A fan bulkhead in an electronics case is narrower than the case, so air would run back round its left end. This part closes that gap, yet cable looms must pass through it.

Datum: distance outwards from the case's centre line; z up from the bench.
- Gap: from the bulkhead's side flange at 70 out to the wall at 98.79; floor at z 13.21, cover at 120.79. The side flange is 14 deep and spans z 21 to 113.
- At the wall, a floor flange rises to z 21.4 and a top flange's underside is at z 119.58. The wall has upright vent slots, 2 wide at 3.5 pitch, from z 21.5 to 41.5 and from 95 to 115.
- Looms cross at 76 from the centre: z 107.5 (6.5 thick), 98.5 (10), 81.5 (4), 74 (8), 55 (5), 36 (4).
- The looms arrive with their plugs fitted. The bulkhead is lowered in afterwards and lifts out for service.
- Pressure under 100 Pa; up to 60 °C; must not feed a flame. 1,500 a year.

Plugs won't go through closed holes of loom size, so the passages must be open at one side. I open them towards the bulkhead: the looms are laid in sideways, and the bulkhead's flange then shuts the mouths.

The pressure is trifling, 100 Pa on about 30 cm² being 0.3 N, so soft foam glued to the wall will do; between the vent slots about 6 cm² of wall is left for the glue, which is ample. I choose flame-retardant EPDM sponge, 8 mm thick, die-cut. It gives way to the looms and lets the bulkhead slide past.

Four notches take the six looms. The top one is 17 mm high and 11 mm deep for the 6.5 and 10 mm bundles together, the next 14 × 10 mm, and the lower two 5 × 8.5 and 4 × 8 mm. Each is just deep enough for its thickest loom at 76 from the centre; in height the foam gives by up to 0.5 mm. At least 10.5 mm of foam stays between them, and 17.8 mm behind them holds the piece together. Two outer corners are cut away by 2.5 mm for the flanges at the wall. The top stops 0.3 mm below the upper flange.

The notches are cut close to the looms. They total 187 + 140 + 42.5 + 32 = 401.5 mm² and the looms fill 207 mm², so about 1.9 cm² of the 31 cm² gap stays open. Roomier notches, all 12 mm deep and 18, 16, 8 and 8 mm high, would total 600 mm² and leave about 4 cm². Shallower ones would leave less, but wouldn't reach the looms where they cross. Another 1 cm² or so, past the ends of the bulkhead's side flange and under the cover, can stay.

The part in build123d (millimetres):

```python
"""Left air dam, drawn flat: x runs outwards from the case's centre line, y is the height above the bench (the brief's z), and z runs through the foam's thickness."""

from build123d import *

T = 1.21
LOW_FLANGE = 9.4
FOOT_H = 12
SIDE = 100
CASE_H = 110
BOTTOM = FOOT_H
TOP = FOOT_H + CASE_H
INNER = SIDE - T
DECK = BOTTOM + T
LID = TOP - T
SEAM = 0.3
BULKHEAD_HALF = 70
DAM_T = 8
LEFT_NOTCHES = {"power": (102, 17, 11), "sensors": (76, 14, 10), "remote": (55, 5, 8.5), "temperature": (36, 4, 8)}  # middle, height and depth, close to the looms
CUT = Mode.SUBTRACT


def span(size):
    return size if isinstance(size, tuple) else (-size / 2, size / 2)


def block(x, y, z, mode=Mode.ADD):
    """A box; each size is a pair of limits, or a width about the origin."""
    limits = [span(size) for size in (x, y, z)]
    with Locations(tuple(sum(ends) / 2 for ends in limits)):
        Box(*(abs(b - a) for a, b in limits), mode=mode)


notches = LEFT_NOTCHES

with BuildPart() as dam:
    block((BULKHEAD_HALF, INNER), (DECK, LID - T - SEAM), (0, DAM_T))
    for z in (DECK, DECK + LOW_FLANGE), (LID - 4, LID):
        block((INNER - 2.5, INNER), z, (0, DAM_T), CUT)
    for z, height, depth in notches.values():
        with Locations((BULKHEAD_HALF, z)):
            block((0, depth), height, (0, DAM_T), CUT)

result = dam.part
```
